On top of a robot's turret is a round well, where the cables surface and the turret's main screws are reached. It needs a lid that fitters can take off.

The well is a cast tube, 164 mm outside and 144 mm inside, cut off at a slope of 20°. Its machined rim is therefore an oval of 164 by 174 mm. Take the oval's middle as datum and the uphill direction as positive. Four M4 threads lie at +56.5 and −59.5 mm along the slope, each 54.5 mm to either side.

The lid sees oil mist, drips and now and then a fitter's palm, say 500 N. It turns with the robot, so nothing should catch a sleeve. 150 a year.

A flat plate is enough, since the rim is already machined flat. I cut it by laser from 4 mm 5052 sheet, tumble the edges so they don't catch a sleeve, and paint it.

The outline follows the rim: 174 by 164 mm, with ends of 82 mm radius joined by 10 mm straights. It stays within 1.2 mm of the casting's edge, so there is hardly a lip. Under 500 N from a palm, a disc of this thickness over a 148 mm opening sinks about 0.3 mm, so it needs no ribs or folded edge.

The holes are 4.5 mm for M4. They copy the threads, which sit 1.5 mm downhill of centre, so the lid does not fit when turned end for end: the holes would miss by 3 mm. The downhill pair comes nearest the edge, with 2.7 mm of metal left.

The model, in CadQuery:

```python
"""Turret cover."""

import math
import cadquery as cq

CLEAR = {3: 3.4, 4: 4.5, 5: 5.5, 6: 6.6, 8: 9, 10: 11, 16: 18}
WELL_R = 82
WELL_SLOPE = 20

WELL_LONG = round(WELL_R / math.cos(math.radians(WELL_SLOPE)))
WELL_TAPS_BACK = 1.5  # the cover's screws slant forward, so they start this far back to lie in the middle of the upright wall
WELL_TAPS = [(u - WELL_TAPS_BACK, v) for u in (-58, 58) for v in (-54.5, 54.5)]
LID_T = 4

cover = (
    cq.Workplane("XY")
    .slot2D(2 * WELL_LONG, 2 * WELL_R)
    .extrude(LID_T)
    .faces(">Z")
    .workplane(origin=(0, 0, LID_T))
    .pushPoints(WELL_TAPS)
    .hole(CLEAR[4])
)

result = cover
```
